This is the push button on a toy robot's chest, by which a child changes its mode. It works a tactile switch whose round stem is 3.5 mm across and ends 7 mm above the circuit board; the switch's body is 3.5 mm high and the stroke is 0.25 mm. The button shows through a window in the chest, 6.4 mm high and 6.6 mm wide below to 7.6 mm above, plus about 0.2 mm of room all round. The collar behind this window begins 5.5 mm above the board, and the chest's outer face lies 11.7 mm above it at the window's middle; it slopes back from 12.3 mm at the lower edge to 11 mm at the upper. The button must not come out when a child picks at it. 100,000 a year.

A small coloured cap that rides on the switch's own stem needs no spring or guide of its own, so I mould it in blue ABS. A 3.6 mm socket takes the last 2.9 mm of the stem, with a short lead-in for assembly.

The cap's middle stands about 0.6 mm out of the chest, more than the 0.25 mm stroke, so a finger can press it fully. As the chest slopes, the cap is level with it at the lower edge and 1.3 mm out at the upper. A flange at its foot is 0.7 mm larger all round than the key and can't pass the window. It sits 0.45 mm behind the collar, so it doesn't preload the switch, and 0.6 mm above the switch's body, so it doesn't stop the stroke. The socket runs on as a narrower core to 1.5 mm below the top, which avoids a thick lump and a sink mark on the visible face.

The model, in build123d:

```python
"""Mode button. Z = 0 is the cap's foot, 4.1 mm above the board; Z points out of the chest and Y up.
BOARD_Z, BUTTON_Z and MODE_TOP count from a plane 16.5 mm behind the board's front face."""

import math
from build123d import *

def both(*half):
    """An outline that is symmetric about X = 0, from its right half."""
    return (*half, *((-p[0], *p[1:]) for p in reversed(half) if p[0]))


def tan(angle):
    return math.tan(math.radians(angle))


WALL = 1.5
MODE_KEY = both((3.3, -3.2, 0.6), (3.8, 3.2, 0.6))
MODE_TOP = 28.8
BUTTON_Z = 20.6
SWITCH_HIGH = 7
STEM_D = 3.5
BOARD_Z, BOARD_THICK = 14.9, 1.6


def outline(points, z=0, grow=0, radius=0):
    """A closed wire through corners (x, y) or (x, y, radius), grown all round by grow."""
    turn = math.copysign(1, sum(p[0] * q[1] - q[0] * p[1] for p, q in zip(points, (*points[1:], points[0]))))
    marks = []
    for before, here, after in zip((points[-1], *points), points, (*points[1:], points[0])):
        corner = Vector(here[0], here[1], z)
        u, v = (corner - Vector(before[0], before[1], z)).normalized(), (Vector(after[0], after[1], z) - corner).normalized()
        bend = math.atan2(u.cross(v).Z, u.dot(v))
        out = Vector(u.Y + v.Y, -u.X - v.X).normalized() * turn
        corner += out * (grow / math.cos(bend / 2))
        r, convex = here[2] if len(here) > 2 else radius, math.copysign(1, bend * turn)
        if r:
            r = max(r + grow * convex, 0.15)
            leg = r * abs(math.tan(bend / 2))
            marks.append((corner - u * leg, corner - out * (convex * r * (1 / math.cos(bend / 2) - 1)), corner + v * leg))
        else:
            marks.append((corner,))
    edges = []
    for mark, following in zip(marks, marks[1:] + marks[:1]):
        edges += [Edge.make_three_point_arc(*mark)] if len(mark) > 1 else []
        edges.append(Edge.make_line(mark[-1], following[0]))
    return Wire(edges)


def tiers(points, levels, radius=0):
    """An outline lofted through levels (z, grow)."""
    return Solid.make_loft([outline(points, z, grow, radius) for z, grow in levels], ruled=True)


def prism(points, z0, z1, taper=0, grow=0, radius=0):
    """An outline at z0, drawn out to z1; it grows that way by taper degrees."""
    if taper:
        return tiers(points, ((z0, grow), (z1, grow + abs(z1 - z0) * tan(taper))), radius)
    return Solid.extrude(Face(outline(points, z0, grow, radius)), (0, 0, z1 - z0))


def turned(profile, at=Plane.XY, angle=360):
    """A profile (radius, z) revolved about a plane's z axis."""
    return at * Solid.revolve(Face(Wire.make_polygon([(r, 0, z) for r, z in profile])), angle, Axis.Z)


key = MODE_KEY
top = MODE_TOP

stem = BOARD_Z + BOARD_THICK + SWITCH_HIGH - BUTTON_Z
with BuildPart() as part:
    add(prism(key, 0, 0.95, grow=0.7))
    add(tiers(key, ((0.5, 0.04), (top - BUTTON_Z - 0.5, -0.06), (top - BUTTON_Z, -0.5))))
    add(turned(((0, 0), (STEM_D / 2 + 0.2, 0), (STEM_D / 2 + 0.05, 0.3), (STEM_D / 2 + 0.05, stem), (1.3, stem), (1.25, top - BUTTON_Z - WALL), (0, top - BUTTON_Z - WALL))), mode=Mode.SUBTRACT)

result = part.part
```
